One of a flying robot's two motors stands beside its wing on this arm. Datum: the wing's mid-plane at the motor's height; x to the trailing edge, y away from the wing, z to the tip.

- Wing: 2 mm foam, y −1 to 1, leading edge x −13, with 5.4 mm slots open to the front round both screws. A 1 mm spar lies on its other face.
- Two M2 screws along y, at x −8, z ±9, come from the spar's side; their nuts lie on this arm.
- Motor: base at x −21.5, y 51, z 0, facing −x; four M2 threads on a 9 mm circle, at 45°; M2×4 screws, 3.8 mm heads.
- Strut: 2.5 mm rod along z, at x 0, y 51, starting at z 5.
- Loads: 14 N toward +z, acting at x −28; 2 N thrust along x.
- Five a year.

The foam can't take screw load, so two 5 mm bosses pass through its slots and bear on the spar. A 2 mm foot of 15.5 × 25 mm spreads the clamp, and a lip lines it up on the leading edge. Hexagonal traps hold the nuts, so the screws go in without a spanner.

The beam is a flat oval, 9 × 4.2 mm in the middle and 13 × 6.4 mm at the foot. Carrying the 14 N alone, it sees under 30 MPa in bending, and about 33 MPa together with the twist. It would twist too far under the motor's offset, so a 7 mm deep socket takes the strut right behind the motor; the socket widens forward at its base.

A 5.8 mm round stalk runs forward and flares into a 14 mm seat. Straight 3 mm ways behind the seat let a screwdriver reach all four motor screws, and a shallow recess clears the shaft's end.

PA12 powder printing makes this shape without tooling. Beam and stalk lie flat, so the 14 N stresses both along the layers, as thrust does the beam.

CAD program (build123d, mm):

```python
"""Far motor arm."""

import math
from build123d import *

GLUE = 0.2  # every printed socket is drilled this much wider than its rod
LEAD_IN, DRILL_POINT = 0.3, 118
WING_T = 2  # rigid closed-cell foam of about 150 kg/m3
WING_LEAD = -13
SPAR_W = 10
SPAR_T = 1
SPAR_C = WING_LEAD + SPAR_W / 2
SPAR_FACE = -WING_T / 2 - SPAR_T
M2_CLEAR = 2.4
HEAD_H = 2
NUT_H = 1.6
TRAP_AF, TRAP_MOUTH, TRAP_D = 4.1, 4.8, 7  # a nut drops in at the mouth and can't turn at the seat
DRIVER_WAY, HEAD_WAY = 3, 4.2  # for the blade of a 1.5 mm hex screwdriver, and for a screw's head
MOTOR_SCREW_L = 4
MOTOR_C, MOTOR_Y, MOTOR_S = -21.5, 51, 110
CLAMP_T, CLAMP_BOSS = 2, 5
FOOT_FRONT, FOOT_BACK, FOOT_H, FOOT_LIP = -14.5, 1, 25, 1.3
ARM_SCREW_PITCH = 18
BEAM = [(0, -6.5, 13, 6.4), (0.12, -6.3, 10.8, 4.7), (0.3, -5.4, 9.6, 4.2), (0.5, -4.2, 9, 4.2), (0.7, -3, 9, 4.2), (0.86, -3, 10.2, 4.4), (1, -4.5, 14, 4.8)]
STALK_D, FLARE_D, FLARE_L = 5.8, 10, 4.5
SEAT_D, SEAT_T, SEAT_RELIEF = 14, 2, 4
STRUT_ROD, STRUT_FOOT = 2.5, 5  # the foot is measured from the motors' axis
STRUT_SOCKET_D, STRUT_DEPTH, STRUT_SOCKET_FLARE = 4.5, 7, 3.6  # toward its root the socket widens forward
STRUT_MID_Y = SPAR_FACE - STRUT_SOCKET_D / 2 - 0.05
ARM_SCREWS = [(SPAR_C, MOTOR_S + way * ARM_SCREW_PITCH / 2) for way in (-1, 1)]
MOTOR_PCD = 9
ON = (Align.CENTER, Align.CENTER, Align.MIN)
UNDER = (Align.CENTER, Align.CENTER, Align.MAX)


def across(y):
    """The plane of the wing, at y; its normal points to -y, the spar's side."""
    return Plane.XZ.offset(-y)


def block(c, y, s, mode=Mode.ADD):
    """A box between two values on each of the three axes."""
    with Locations(tuple(sum(span) / 2 for span in (c, y, s))):
        Box(*(abs(b - a) for a, b in (c, y, s)), mode=mode)


def drilled(mouth, d, depth):
    """A drilled hole with its lead-in, and the drill's point beyond its depth."""
    point = d / 2 / math.tan(math.radians(DRILL_POINT / 2))
    with Locations(mouth):
        Cylinder(d / 2, depth, align=UNDER, mode=Mode.SUBTRACT)
        Cone(d / 2, d / 2 + LEAD_IN, LEAD_IN, align=UNDER, mode=Mode.SUBTRACT)
        with Locations((0, 0, -depth)):
            Cone(0, d / 2, point, align=UNDER, mode=Mode.SUBTRACT)


def nut_trap(seat, depth, straight):
    """A hexagon from the nut's seat toward +y, which widens to its mouth."""
    c, y, s = seat
    sections = []
    for rise, af in ((0, TRAP_AF), (straight, TRAP_AF), (depth, TRAP_MOUTH)):
        with BuildSketch(across(y + rise), mode=Mode.PRIVATE) as section:
            with Locations((c, s)):
                RegularPolygon(af / 2, 6, major_radius=False)
        sections.append(section.sketch)
    loft(sections, ruled=True, mode=Mode.SUBTRACT)


ARM_HOLES = {side: [(Pos(0, y, STRUT_FOOT + STRUT_DEPTH), STRUT_ROD + GLUE, STRUT_DEPTH) for y in ys] for side, ys in ((-1, (-MOTOR_Y, STRUT_MID_Y)), (1, (MOTOR_Y,)))}


def oval(plane, wide, high):
    with BuildSketch(plane, mode=Mode.PRIVATE) as section:
        Ellipse(wide / 2, high / 2)
    return section.sketch


side = 1

face = SPAR_FACE if side < 0 else WING_T / 2
back, out = face + side * CLAMP_T, side * MOTOR_Y
root = back - side * 0.5
screws = [(c, s - MOTOR_S) for c, s in ARM_SCREWS]
seat = Plane((MOTOR_C, out, 0), x_dir=(0, 1, 0), z_dir=(1, 0, 0))
with BuildPart() as arm:
    # foot, with a lip that lines it up on the leading edge
    with BuildSketch(across(face)) as foot:
        with Locations(((FOOT_FRONT + FOOT_BACK) / 2, 0)):
            Rectangle(FOOT_BACK - FOOT_FRONT, FOOT_H)
        fillet(foot.vertices(), 3.5)
    extrude(amount=-side * CLAMP_T)
    block((FOOT_FRONT, FOOT_FRONT + FOOT_LIP), (face, face - side * FOOT_LIP), (1 - ARM_SCREW_PITCH / 2, ARM_SCREW_PITCH / 2 - 1))
    # beam
    loft([oval(across(root + share * (out - root)) * Pos(c, 0), wide, thick) for share, c, wide, thick in BEAM])
    # stalk, with a round tail under the strut; it flares into the motor's seat
    with BuildSketch(Plane.XY * Pos(0, out)):
        with BuildLine():
            neck, flare = STALK_D / 2, MOTOR_C + SEAT_T
            Polyline((neck, 0), (MOTOR_C, 0), (MOTOR_C, SEAT_D / 2), (flare, SEAT_D / 2), (flare, FLARE_D / 2), (flare + FLARE_L, neck), (0, neck))
            RadiusArc((0, neck), (neck, 0), neck)
        make_face()
    revolve(axis=Axis(seat.origin, seat.z_dir))
    # the strut's socket
    for mouth, d, depth in ARM_HOLES[side]:
        base = Plane.XY * Pos(-STRUT_SOCKET_FLARE / 2, mouth.position.Y)
        loft([oval(base, STRUT_SOCKET_D + STRUT_SOCKET_FLARE, STRUT_SOCKET_D), oval(Plane(mouth), STRUT_SOCKET_D, STRUT_SOCKET_D)])
        drilled(mouth, d, depth)
    # the motor's screws, with room for their heads and a straight way for the screwdriver, and room for the shaft's end
    for d, start, length in ((M2_CLEAR, 0, SEAT_T), (HEAD_WAY, SEAT_T, MOTOR_SCREW_L + HEAD_H + 0.5), (DRIVER_WAY, SEAT_T, -2 * MOTOR_C)):
        with BuildSketch(seat.offset(start)):
            with PolarLocations(MOTOR_PCD / 2, 4, 45):
                Circle(d / 2)
        extrude(amount=length, mode=Mode.SUBTRACT)
    with Locations(seat):
        Cylinder(SEAT_RELIEF / 2, 0.8, align=ON, mode=Mode.SUBTRACT)
    if side > 0:
        # bosses through the foam, and nut traps, which make a spanner needless
        with BuildSketch(across(face)):
            with Locations(*screws):
                Circle(CLAMP_BOSS / 2)
        extrude(amount=WING_T)
        with BuildSketch(across(back)):
            with Locations(*screws):
                Circle(TRAP_D / 2 - 0.1)
        extrude(amount=-NUT_H)
        for c, s in screws:
            nut_trap((c, back, s), NUT_H, NUT_H - LEAD_IN)
    with BuildSketch(across(0)):
        with Locations(*screws):
            Circle(M2_CLEAR / 2)
    extrude(amount=abs(back), both=True, mode=Mode.SUBTRACT)

result = arm.part
```
